A small robot built from perforated parts needs the same right-angled joint in two places. In one it carries the gripper's moving finger on a turning disc. In the other it ties a floor beam to an upright channel.

- All neighbours have 3.7 mm holes at 8 mm pitch, and are 1.5 mm thick at the joint. The kit's fasteners grip 3.0 mm.
- Measured from the corner where the two outer faces meet, both hole rows lie 8 mm away.
- Disc: two holes 8 mm apart. Finger: two holes 16 mm apart, the rear one in line with the disc's rear hole.
- Beam and channel: two neighbouring holes each, offset from each other by one pitch.
- The finger can pull one hole with 12.5 N, square to its face. The beam pulls with up to 8 N.
- Pupils handle it, so free corners are rounded.

Quantity: 20,000 a year.

Three holes in each leg cover both places: two at 8 mm, two at 16 mm, and two pairs offset by one pitch. That makes the piece 24 mm long, with 4 mm from the end holes to the ends.

Each leg is 12 mm wide outside, with its holes 8 mm from the corner. About 2 mm of metal is left between hole and free edge.

The fasteners' grip sets the thickness at 1.5 mm. I use 5052-H32 aluminium, bent to 1.5 mm inside radius in a progressive die. The pull of 12.5 N acts about 7 mm from the other leg and bends roughly half the length: 12.5 x 7.25 / (12 x 1.5² / 6) = 20 MPa. The metal yields near 190 MPa, so no gusset is needed.

The free corners have a 3 mm radius.

CAD program (CadQuery, mm):

```python
"""Finger angle. The origin is the middle hole of the flat leg, on its outer face; the brief's corner is the line y = 8, z = 0, where the only flange rises."""

import cadquery as cq

GRID, HOLE, SHEET, BEND_R = 8, 3.7, 1.5, 1.5
FLANGE = 12                                  # outside height of a flange with one row of holes


def row(count):
    """Places of a centred row of grid holes."""
    return [(k - (count - 1) / 2) * GRID for k in range(count)]


length, corner = 3 * GRID, 3
y0, y1 = -GRID / 2, GRID
holes = [(x, 0) for x in row(3)]
flange_holes = [(x, GRID) for x in row(3)]   # x, height above the outer face

part = (
    cq.Workplane("YZ")
    .moveTo(y0, 0)
    .lineTo(y1 - SHEET - BEND_R, 0)
    .tangentArcPoint((y1, SHEET + BEND_R), relative=False)
    .lineTo(y1, FLANGE)
    .lineTo(y1 - SHEET, FLANGE)
    .lineTo(y1 - SHEET, SHEET + BEND_R)
    .tangentArcPoint((y1 - SHEET - BEND_R, SHEET), relative=False)
    .lineTo(y0, SHEET)
    .close()
    .extrude(length / 2, both=True)
    .edges("(|Z and <Y) or (|Y and >Z)")
    .fillet(corner)
)

part = part.cut(cq.Workplane("XY").pushPoints(holes).circle(HOLE / 2).extrude(SHEET))
part = part.cut(cq.Workplane("XZ").pushPoints(flange_holes).circle(HOLE / 2).extrude(-y1))

result = part
```
